One end of a rotating brush core, a tube of 94 mm bore, has to be closed flush and joined to a 45 mm stub shaft on its axis. The shaft runs in a bearing 105 mm away from this joint. The same end must also hold a removable 6 mm plate that keeps the brush rings on the core. That plate has a 52 mm bore round the shaft, and three 9 mm holes on a 74 mm circle for M8 x 20 screws, each with a 2.5 mm lock washer. The brush weighs about 60 kg and turns at up to 230 rpm in wet grit. Thirty a year.

Three things meet here: tube, shaft and screws. A single thick disc joins them all, laser-cut from S355, then drilled, tapped and chamfered.

The screws set the thickness. After the plate and the lock washer, 11.5 mm of an M8 x 20 screw is left, so a 12 mm disc uses all of it, nearly one and a half diameters of thread, and nothing sticks out behind. The same 12 mm is too short a seat to keep the shaft square: with 0.3 mm of play it can lean by 0.3 / 12, which is 2.6 mm at the bearing. A jig has to hold shaft and tube in line while both seams are welded.

The disc is 93.7 mm across and its centre hole 45.3, so both joints go together by hand with 0.3 mm of play and are then welded. On the 74 mm circle the M8 threads lie between the two seams, with about 10 mm of steel to the shaft's hole and 6 mm to the rim.

The seam at the rim lies under the plate. On a square edge a bead would hold the plate off, and grinding it flush would take most of the weld away. So the rim of the disc's outer face has a chamfer of 3 mm x 45 degrees, which the weld fills and is then dressed flush. Nearly 3 mm of steel is left there beside the threads, and a tap is run through them after welding. Round the shaft, the plate's bore leaves 3.5 mm for the bead.

The part in CadQuery (millimetres):

```python
"""Core plug."""

import math
import cadquery as cq

WELD_GAP = 0.3  # play of a piece that is put through a cut hole and welded
CORE_D = 100
CORE_WALL = 3
PLUG_T = 12
PLUG_PCD = 74
PLUG_SCREWS = 3
STUB_BODY_D = 45
RIM_BEVEL = 3  # groove for the weld to the tube, which fills it and is dressed flush under the plate


def polar(centre, r, degrees):
    return centre[0] + r * math.cos(math.radians(degrees)), centre[1] + r * math.sin(math.radians(degrees))


def ring_of(centre, d, count, start=0):
    return [polar(centre, d / 2, start + 360 * k / count) for k in range(count)]


PLUG_HOLES = ring_of((0, 0), PLUG_PCD, PLUG_SCREWS)

plug = (
    cq.Workplane("XY")
    .circle(CORE_D / 2 - CORE_WALL - WELD_GAP / 2)
    .extrude(PLUG_T)
    .faces("<Z")
    .edges()
    .chamfer(RIM_BEVEL)  # the outer face is at z = 0
    .faces(">Z")
    .workplane(origin=(0, 0, PLUG_T))
    .hole(STUB_BODY_D + WELD_GAP)
    .pushPoints(PLUG_HOLES)
    .hole(8)
)

result = plug
```
